A drive nut bends a robot finger by pulling on a crank, and this part joins the two. Datum: the crank pin's axis, with distances along the part toward the nut, toward the palm, and sideways from the finger's middle plane.

The crank ends in a lug 1.9 mm thick on the middle plane, with a radius of 2.4 mm round a 2.5 mm pin. The pin's head is 2.9 mm across and 0.5 mm high. The nut has a 3.97 mm stud, 15.9 mm along, which stands sideways from 1.6 to 3.7 mm and has a 0.38 mm fillet at its root. The part moves in a groove 7.4 mm wide and should shut the open mouth of the nut's guide against dirt. The mouth reaches from −4.5 to 3.7 mm sideways.

At full bend the end of a 3.5 mm lead screw comes into its space: from 8.7 mm along, −0.5 to 3 mm toward the palm, −3.3 to 0.3 mm sideways.

It carries 430 N either way, and 1.2 kN in a rare knock. Greased, indoors. 1,000 a year, five per hand.

At the crank I want the pin in double shear, so this end is a clevis: 7 mm wide, with a 2.1 mm slit for the lug. The pin is pressed into one cheek and supported by the other. At the nut there is room on one side only, so one cheek, 1.8 mm thick, runs on to the stud.

The eye there has a radius of 2.8 mm round a 4.03 mm hole. That leaves about 2.7 mm² of steel across the hole, so a 1.2 kN knock gives about 450 MPa. Hence quenched and tempered 42CrMo4, milled and reamed in one set-up so that both holes are parallel. The hole is countersunk to clear the stud's fillet.

From 7.6 mm along, the inside is cut away for the end of the screw. A skin 0.6 mm thick stays on the palm side and covers most of the mouth of the guide. The part ends at −3.5 mm sideways and the mouth at −4.5 mm, so a gap of 1 mm stays open there: coarse dirt is kept out, dust isn't, and the screw has to be cleaned and greased again at service. The surface is blackened.

The part in OpenSCAD (millimetres):

```openscad
// Drag link. The knuckle's clevis: its slit takes the crank's lug, and one cheek runs on down the guide to the nut's stud. z = 0 is the middle of the slit.

$fn = 96;

eps = 0.01;
FAR = 120;  // a cut that runs right through
TONGUE = 3.5;  // half the width of this part
FORK = TONGUE + 0.1;  // the long cheek's inner face lies one SHEET inside this
SHEET = 1.9;  // the thickness of the crank's lug
SLOT = 2.1;  // the slit for that lug
PIN = 2;
PIN_HEAD = 2.4;
PIN_SEAT = 2.95;
CRANK_PIN_D = 2.5;
DRAG_LENGTH = 15.9;
DRAG_EYE = 2.5;
DRAG_X = FORK - SHEET;
CLEVIS_BACK = -0.5;
CLEVIS_FACE = 3.65;
CLEVIS_END = 12.8;
CLEVIS_SLIT = 5.4;
CLEVIS_SINK = 118;
// top, front and side of the room that the screw's end enters at full curl
top = 7.6;
front = 3.05;
side = 0.6;
ROOM_FILLET = 1.05;
FACE_FILLET = 30;
EYE_FILLET = 1.05;
STUD_FILLET = 0.38;
NUT_HOLE = 4.03;
NUT_EYE = 2.8;

function pin_head(diameter) = diameter + PIN_HEAD - PIN;

// From the head's seat, with the head towards -z.
module pin_hole(diameter = PIN, depth = FAR) {
    translate([0, 0, -eps])
        cylinder(h = depth, d = diameter);
    translate([0, 0, -8])
        cylinder(h = 8, r = pin_head(diameter) / 2 + 0.1);
}

// The hole widens towards its mouth at z = 0.
module countersunk_hole(radius, sink_radius, angle) {
    slope = tan(angle / 2);
    translate([0, 0, -eps]) {
        cylinder(h = FAR, r = radius);
        cylinder(h = sink_radius / slope + eps, r1 = sink_radius + eps * slope, r2 = 0);
    }
}

module plan() {
    corner = top - 0.3;
    bend = atan2(CLEVIS_FACE - DRAG_EYE, corner);
    arc_x = corner + FACE_FILLET * tan(bend / 2);
    arc_y = CLEVIS_FACE - FACE_FILLET;
    steps = 12;

    circle(DRAG_EYE);
    polygon(concat(
        [[0, CLEVIS_BACK], [CLEVIS_END, CLEVIS_BACK], [CLEVIS_END, CLEVIS_FACE]],
        [for (i = [0 : steps])
            let (a = 90 + bend * i / steps)
            [arc_x + FACE_FILLET * cos(a), arc_y + FACE_FILLET * sin(a)]],
        [[0, DRAG_EYE]]
    ));

    // the fillet between the eye and the back
    y = CLEVIS_BACK - EYE_FILLET;
    x = sqrt(pow(DRAG_EYE + EYE_FILLET, 2) - y * y);
    difference() {
        polygon([[0, 0], [x, y], [x, CLEVIS_BACK]]);
        translate([x, y])
            circle(EYE_FILLET);
    }
}

difference() {
    union() {
        translate([0, 0, -TONGUE])
            linear_extrude(2 * TONGUE)
                plan();

        // the long cheek
        translate([0, 0, DRAG_X])
            linear_extrude(TONGUE - DRAG_X)
                hull() {
                    translate([DRAG_LENGTH, 0])
                        circle(NUT_EYE);
                    translate([CLEVIS_END - 3, CLEVIS_BACK + 1.8])
                        circle(1.7);
                }
    }

    // room for the screw's end
    translate([0, 0, -FAR])
        linear_extrude(FAR + side)
            offset(r = ROOM_FILLET)
                offset(delta = -ROOM_FILLET)
                    translate([top, -FAR])
                        square([FAR, FAR + front]);

    // the slit
    translate([-FAR, -FAR, -SLOT / 2])
        cube([FAR + CLEVIS_SLIT, 2 * FAR, SLOT]);

    translate([0, 0, -PIN_SEAT])
        pin_hole(CRANK_PIN_D);

    translate([DRAG_LENGTH, 0, DRAG_X])
        countersunk_hole(NUT_HOLE / 2, NUT_HOLE / 2 + STUD_FILLET, CLEVIS_SINK);
}
```
